A standard servo moves the tailplane of our mapping drone through a long rod. I need its support, one in each of 300 aircraft a year. A mechanic must be able to take out servo and support together from above.

Datum: on the floor, on the centre plane, below the servo's output axis; x aft, y right. The axis is 39 mm up and points right. The servo's ears seat at y −9.6. Its case is 40.4 × 20 mm, centred at x −10.1, and reaches 26.7 mm left of that seat. The ears are 54.5 mm long, with holes 49.5 × 10 mm apart.

The arm is 28 mm long and hangs down, and the rod runs aft at y 6. At stall, 2 N m, it pulls with up to about 115 N, when the arm stands at the end of its travel.

The floor is 3 mm thick and offers M4 threads at (−34, 4) and (−7, 19), and 4.2 mm holes at (−29, −20) and (9, −20). Stay within x −53 to 29, y ±28 and 60 mm of height. Two things reach into that room: the camera lift's servo, aft to x −40.7 between y −21 and 19, from 31 to 51 mm up; and a heat sink, which hangs down to 37 mm above the floor at x −37.5 to −12.5, from y 12.5 to the right. The heat sink hangs from the avionics tray, which the mechanic lifts out before the servo.

The rod pulls fore and aft, so I stand a wall along that direction, where it is stiffest against the 115 N. It is 58.5 mm long.

The servo enters from the right through a window with 0.25 mm of play all round and a notch for its lead. Around the window the wall is 7.5 mm thick, which gives the four tapping screws enough thread in 2.8 mm pilot holes. Below that it is only 3 mm, with an opening to save material. A 3 mm gusset at each end, 16 mm deep at the foot, stops the wall from leaning sideways.

The foot is 2.5 mm thick and reaches right to both M4 threads. Those screws stand upright, clear of the wall, so a driver reaches them from above. Two pegs on the left enter the floor's holes and bring the servo back to the same place after a change.

Printed in PA12, wall, gussets and pegs are one piece, and 300 a year needs no tool.

CAD program (CadQuery, mm):

```python
"""Servo mount. Wall of the tail servo: two pegs locate it, and it lifts out with the servo once two upright screws are undone.

x runs aft from the tip of the aircraft's nose, so the brief's datum lies at x 557, y 0, z 0.
"""

import cadquery as cq

SLIP = 0.2
BELLY_Z = 81
BIG_L = 40.4
BIG_W = 20
BIG_AXIS = 10.1
BIG_EARS = 54.5
BIG_HOLES = (49.5, 10)
BIG_ARM_Z = 15.6
BIG_WALL = 7.5
BIG_MID = BIG_AXIS - BIG_L / 2
ROD_Y = 6
LEAD_IN = 0.5
TAIL_SERVO = (557, 123)
MOUNT_SCREWS = [(523, 4), (550, 19)]  # of the tail servo's mount
PLY = 3
FLOOR_TOP = BELLY_Z + PLY
CAGE_SOLE = 2.5
PEG_D = 4
PEGS = [(528, -20), (566, -20)]  # they locate the printed piece in holes of the floor
PILOT_BIG = 2.8
M4_CLEAR = 4.5


def servo_screws():
    """A standard servo's four ear holes, in its own frame."""
    return [(BIG_MID + x * BIG_HOLES[0] / 2, y * BIG_HOLES[1] / 2) for x in (-1, 1) for y in (-1, 1)]


def servo_wall(origin):
    """The plate that a standard servo is screwed to, with its window, the notch for its lead and the pilot holes."""
    notch = BIG_MID + BIG_L / 2 + 0.25 + 1.8
    return (
        cq.Workplane("XZ", origin=origin)
        .moveTo(BIG_MID, 0)
        .rect(BIG_EARS + 4, BIG_W + 6)
        .extrude(BIG_WALL)
        .moveTo(BIG_MID, 0)
        .rect(BIG_L + 0.5, BIG_W + 0.5)
        .cutThruAll()
        .moveTo(notch / 2, 0)
        .rect(notch, 4.2)
        .cutThruAll()
        .pushPoints(servo_screws())
        .circle(PILOT_BIG / 2)
        .cutThruAll()
    )


(x0, y0), (x1, y1) = MOUNT_SCREWS
face = ROD_Y - BIG_ARM_Z
back = face - BIG_WALL
servo_z = TAIL_SERVO[1] - FLOOR_TOP
low = servo_z - BIG_W / 2 - 3
middle = TAIL_SERVO[0] + BIG_MID
near, far = middle - BIG_EARS / 2 - 2, middle + BIG_EARS / 2 + 2

sole = (
    cq.Workplane("XY")
    .polyline([(near, face - 16), (far, face - 16), (far, face + 4), (x1 + 5, y1 + 6), (x1 - 5, y1 + 6), (near, y0 + 5)])
    .close()
    .extrude(CAGE_SOLE)
    .edges("|Z")
    .filter(lambda e: e.Center().y > 0)
    .fillet(4)
    .pushPoints(MOUNT_SCREWS)
    .circle(M4_CLEAR / 2)
    .cutThruAll()
)

pegs = (
    cq.Workplane("XY")
    .pushPoints(PEGS)
    .circle(PEG_D / 2)
    .extrude(SLIP - PLY)
    .faces("<Z")
    .edges()
    .chamfer(LEAD_IN)
)

opening = cq.Sketch().rect(far - near - 24, low - 12).vertices().fillet(6)
web = (
    cq.Workplane("XZ", origin=(middle, face, 0))
    .moveTo(0, low / 2)
    .rect(far - near, low)
    .extrude(3)
    .moveTo(0, (8 + low - 4) / 2)
    .placeSketch(opening)
    .cutThruAll()
)

mount = sole.union(pegs).union(web).union(servo_wall((TAIL_SERVO[0], face, servo_z)))

# gussets
for x in (near, far - 3):
    mount = mount.union(
        cq.Workplane("YZ", origin=(x, 0, 0))
        .polyline([(face - 16, 0), (face, 0), (face, low + 1), (back - 2, low + 1)])
        .close()
        .extrude(3)
    )

result = mount
```
